The torch of a pipe cutter is raised by a lead screw between two guide rods. This block rides on them and carries the torch's arm. Datum: the screw's axis at the block's underside; y positive toward the back.
- Two 12 mm rods at x = ±24, each in a ball bush 21 x 57 mm rated 657 N.
- Bronze nut: 18 mm body, 20 mm long, flange on top, two M3 screws at y = ±12.5.
- Arm: 30 mm wide, on a flat front face at y = −22, four M4 screws at x = ±9, z = 7 and 23.
- Two end-of-stroke switches, 2 mm range on steel, face forward at y = 16.4 and must sense the block itself.
- Cover: 76.5 mm between its inner sides.
- Height: at most 38 mm, for the stroke.
- A collision puts up to 40 N on the nozzle, 415 mm below.
- Dusty air; 200 a year.

Three parallel bores decide whether this axis runs freely, so they are bored in one set-up in a milled 6061 block. The rods then see the same 48 mm pitch at every height, and the nut doesn't bind.

The block is 74 mm wide, 1.25 mm clear of the cover on each side, and leaves 2.5 mm of wall outside the bushes. It is 30 mm high: enough for the 20 mm nut and both rows of arm screws. The bushes sit in it for 30 mm and stand out above, so they keep their full guiding length without a taller block.

In a collision, 40 N × 0.44 m = 18 N m. Each end of a bush has half the balls, and the middles of the two halves lie half its length apart, 28.5 mm: that is about 315 N at each end of each bush, pushing opposite ways. An end has half the rating, about 330 N: it is loaded to about 95%, with next to nothing in hand. That rating is for running, though. For a rare blow the static one counts, about 1200 N for a bush of this size, so 600 N for an end: the blow takes just over half of it.

The back face lies at y = 16, only 0.4 mm from the switches, because aluminium cuts their range to less than half.

CAD program (FreeCAD, mm):

```python
"""Slider."""

import FreeCAD as App
import Part
from FreeCAD import Vector

UP = Vector(0, 0, 1)
BACK = Vector(0, 1, 0)
SIDES = (-1, 1)
LEAD_IN = 0.4
LIFT_ROD_X = 24
SLIDER_W = 74
SLIDER_Y = (-22, 16)
SLIDER_Z = -10
SLIDER_H = 30
BALL_BUSH_D = 21
NUT_D = 18
NUT_SCREW_Y = 12.5
TONGUE_SCREWS = (18, 16)


def corners(dx, dy):
    return [(sx * dx / 2, sy * dy / 2) for sx in SIDES for sy in SIDES]


def diagonal(dx, dy):
    return corners(dx, dy)[::3]


def shifted(points, by):
    return [(x + by[0], y + by[1]) for x, y in points]


def on(points, z=0):
    """Places at these points of a level face."""
    return [Vector(x, y, z) for x, y in points]


def both_halves(half):
    return [*half, *[(-x, y) for x, y in reversed(half)]]


def block(x, y, z):
    """A box between the two values of each of x, y and z."""
    return Part.makeBox(x[1] - x[0], y[1] - y[0], z[1] - z[0], Vector(x[0], y[0], z[0]))


def holes(diameter, places, depth, along=-UP):
    return [Part.makeCylinder(diameter / 2, depth, place, along) for place in places]


LIFT_RODS = both_halves([(LIFT_ROD_X, 0)])
TONGUE_HOLES = shifted(corners(*TONGUE_SCREWS), (0, SLIDER_Z + SLIDER_H / 2))

slider = block((-SLIDER_W / 2, SLIDER_W / 2), SLIDER_Y, (0, SLIDER_H))
slider = slider.cut(
    holes(BALL_BUSH_D, on(LIFT_RODS, SLIDER_H), SLIDER_H)
    + holes(NUT_D, on([(0, 0)], SLIDER_H), SLIDER_H)
)
if slider.ShapeType != "Solid":
    slider = slider.Solids[0]
rims = [
    e for e in slider.Edges
    if isinstance(e.Curve, Part.Circle) and e.CenterOfMass.z > SLIDER_H - 0.01
]
slider = slider.makeChamfer(LEAD_IN, rims)
slider = slider.cut(
    holes(3, on(diagonal(0, 2 * NUT_SCREW_Y), SLIDER_H), 8)
    + holes(4, [Vector(x, SLIDER_Y[0], z - SLIDER_Z) for x, z in TONGUE_HOLES], 9.5, BACK)
)

result = slider
Part.show(result)
```
